Carrier for the bristles of a floor robot's side brush. Heights are above the floor, on the brush's axis, in mm.
- Drive: a square spigot, 4.8 across at 11.4, that tapers to 4.7 at its lower end at 8.2. It has a pilot hole for a 2.2 thread-forming screw up its middle.
- Passes through an 11.4 hole in the robot's underside, which is dished round it: roof at 9.6, radius 27.9 there and 29 at 8.5.
- Bristles: bought tufts, 2.4 across at the root and 1.2 thick at the tip. Their tips must sweep the floor at a radius of 83.
- Floor strips of 4 mm pass below.
- Turns at 160 rpm; jammed, the drive gives 0.28 N m.
- The user replaces it when worn. Hair, grit, wet floors.
- 100,000 a year, without spares.

With 4 mm strips below and a dished roof at 9.6, the hub has little height to live in. It lies between 5 and 9.3, and only its collar rises through the hole, round a 5 mm square socket that fits over the drive. The screw's head is sunk in a 4.8 counterbore, so it stays above the hub's lowest face.

Two opposite arms balance each other and carry the tufts out to a radius of 26. If one arm catches with the full 0.28 N m, its end sees 10.8 N. At the edge of the disc, 15 further in, that is 162 N mm on a bar 4.6 wide and 4.1 high, or 11 MPa. Tough nylon takes this, and knocks too.

The tuft holes are 5 deep and point 6.4 degrees down, so that the tips meet the floor at 83. They are drilled after moulding, which saves two slanted core pins in the mould.

The model, in FreeCAD:

```python
"""Brush hub."""

from math import atan2, cos, radians, sin, tan

import FreeCAD as App
import Part
from FreeCAD import Vector

SMALL_CLEAR = 2.4
BRUSH_DISH_Z = 9.6
BRUSH_DROOP = 6.4
BRUSH_HUB_Z = 5
BRUSH_SCREW_Z = 7
BRUSH_SQUARE_Z = (8.2, 11.4)


def rect(x, y, z):
    """A rectangular wire, x and y from the middle to its sides."""
    return Part.makePolygon([Vector(-x, -y, z), Vector(x, -y, z), Vector(x, y, z), Vector(-x, y, z), Vector(-x, -y, z)])


def pad(x, y, z0, z1, draft=1):
    """Extrudes a rectangle from z0 to z1, up or down; it narrows by the draft on the way."""
    inset = abs(z1 - z0) * tan(radians(draft))
    return Part.makeLoft([rect(x, y, z0), rect(x - inset, y - inset, z1)], True, True)


TUFT_D, TUFT_DEPTH, TUFT_R = 2.4, 5, 26


def brush_hub_blank():
    """A dome that rides over floor strips, with the screw's head sunk in it."""
    top, (low, high) = BRUSH_DISH_Z - 0.3, BRUSH_SQUARE_Z

    # The corner at (6, BRUSH_HUB_Z) is rounded
    r = 2
    slope = atan2(BRUSH_SCREW_Z - BRUSH_HUB_Z, 11 - 6)
    centre = Vector(6 - r * tan(slope / 2), 0, BRUSH_HUB_Z + r)
    start, middle, end = [centre + Vector(r * sin(a), 0, -r * cos(a)) for a in (slope, slope / 2, 0)]
    outline = Part.makePolygon([
        end,
        Vector(0, 0, BRUSH_HUB_Z),
        Vector(0, 0, high),
        Vector(5, 0, high),
        Vector(5.1, 0, top),
        Vector(11, 0, top),
        Vector(11, 0, BRUSH_SCREW_Z),
        start,
    ])
    profile = Part.Wire(outline.Edges + [Part.Arc(start, middle, end).toShape()])
    hub = Part.Face(profile).revolve(Vector(0, 0, 0), Vector(0, 0, 1), 360)

    for face in (top, BRUSH_HUB_Z + 0.2):
        hub = hub.fuse(pad(TUFT_R, 2.3, BRUSH_SCREW_Z, face)).removeSplitter()

    hub = hub.cut(pad(2.5, 2.5, high, low, 0.5))
    depth = BRUSH_SCREW_Z - BRUSH_HUB_Z
    hub = hub.cut(Part.makeCone(4.8 / 2, 4.8 / 2 - depth * tan(radians(2)), depth, Vector(0, 0, BRUSH_HUB_Z)))
    hub = hub.cut(Part.makeCylinder(SMALL_CLEAR / 2, high - BRUSH_HUB_Z, Vector(0, 0, BRUSH_HUB_Z)))
    return hub


result = brush_hub_blank()
for side in (1, -1):
    mouth = Vector(side * TUFT_R, 0, BRUSH_SCREW_Z)
    out = Vector(side * cos(radians(BRUSH_DROOP)), 0, -sin(radians(BRUSH_DROOP)))
    result = result.cut(Part.makeCylinder(TUFT_D / 2, TUFT_DEPTH + 1, mouth - out * TUFT_DEPTH, out))

result = result.removeSplitter()
Part.show(result)
```
